A therapy glove is held on by a palm strap that starts on the back of the hand and turns through the web of the thumb. The piece wanted here lies under that strap: it bridges the web and gives the strap's hooks something to grip.

Distances run along the piece from the centre of the strap's round end.
- The hook patch is 16 mm wide, centred, and reaches from -4 to 24 mm. From 8 mm on it must land on this piece.
- The way through the web bends 8° at 36 mm, inside radius 20 mm, then 115° at 49 mm, inside radius 6 mm. Both fold lines are skewed by 16°.
- The strap is 22.5 mm wide at the tight turn and should cover the piece there.
- Joins the hand's back to the thumb's root; it ends by 65 mm.
- Hooks torn off twice a day for two years, about 1,500 times, against skin and sweat.
- Yearly need: 20,000.

Hooks need a pile and the thumb's web needs a soft fold, so one cloth does both: 2 mm neoprene with a loop face. A steel-rule die cuts it flat, and it takes its two bends when it is laid into the web.

It starts at 8 mm, which gives the hooks 16 mm of length to grip. There it is 20 mm wide, 2 mm more than the patch on each side, so a strap closed slightly askew still lands on pile. It widens to 25 mm at the first bend.

At the tight turn it narrows to 17 mm and disappears under the 22.5 mm strap. Less cloth also has to fold round the 6 mm radius. The strip ends at 60 mm, 12 mm wide and shifted 2 mm sideways, on the thumb's root. Rounding the two leading corners to 1 mm keeps them from lifting.

CAD program (build123d, mm):

```python
"""Web gusset."""

import math
from build123d import *

CLOTH = 2
BEND_STEPS = 8  # a band's edges run through so many steps in a bend
GUSSET = [(8, 0, 20, 0, 0, 0), (36, 0, 25, 16, 8, 20), (49, 1, 17, 16, 115, 6), (60, 2, 12, 16, 0, 0)]  # loop cloth in the web, from the back to the thumb's root, under the strap


def between(rows, s):
    """The sizes at s, on straight lines through rows that each begin with their own s."""
    a, b = next(((a, b) for a, b in zip(rows, rows[1:]) if s <= b[0]), rows[-2:])
    t = min(max((s - a[0]) / (b[0] - a[0]), 0), 1)
    return [u + (v - u) * t for u, v in zip(a[1:], b[1:])]


def bend_line(row):
    """In the flat, x across and z along: the frame on the line where a bend begins, and the bend's allowance."""
    distance, offset, _, skew, angle, radius = row
    allowance = math.radians(angle) * (radius + CLOTH / 2)
    return Pos(offset, 0, distance) * Rot(0, skew, 0) * Pos(0, 0, -allowance / 2), allowance


def band_edges(rows, row, share):
    """The frame in the flat this share of the way through a bend, and where the band's two edges cross its x axis."""
    start, allowance = bend_line(row)
    line, edges = Plane(start * Pos(0, 0, share * allowance)), []
    for side in (-1, 1):
        x = 0
        for _ in range(8):
            offset, width, *_ = between(rows, line.origin.Z + x * line.x_dir.Z)
            x = (offset + side * width / 2 - line.origin.X) / line.x_dir.X
        edges.append(x)
    return line, *edges


def band_sections(rows):
    """For each row, the frames across the band through its bend, with both edges; and the place of the flat after the last bend."""
    laid, bends = Location(), []
    for row in rows:
        (start, allowance), angle, radius = bend_line(row), row[4], row[5] + CLOTH
        rolled = lambda share: laid * start * Pos(0, radius, 0) * Rot(-angle * share, 0, 0) * Pos(0, -radius, 0)
        bends.append([(rolled(k / BEND_STEPS), *band_edges(rows, row, k / BEND_STEPS)[1:]) for k in range(BEND_STEPS + 1 if angle else 1)])
        laid = rolled(1) * Pos(0, 0, -allowance) * start.inverse()
    return bends, laid


rows = GUSSET
end_r = 1

bends, _ = band_sections(rows)
with BuildPart() as part:
    for before, bend in zip(bends, bends[1:]):
        face = Plane(bend[0][0] * Rot(-90, 0, 0))
        a, b, c, d = (face.to_local_coords((frame * Pos(x, 0, 0)).position) for frame, *edges in (before[-1], bend[0]) for x in edges)
        with BuildSketch(face) as flat:
            Polygon(*[(corner.X, corner.Y) for corner in (a, c, d, b)], align=None)
            if before is bends[0]:
                fillet([flat.vertices().sort_by_distance(corner)[0] for corner in (a, b)], end_r)
        extrude(amount=CLOTH, dir=face.z_dir)
        if len(bend) > 1:
            for frame, left, right in bend:
                with BuildSketch(Plane(frame * Pos(left, 0, 0))):
                    Rectangle(right - left, CLOTH, align=Align.MIN)
            loft()

result = part.part
```
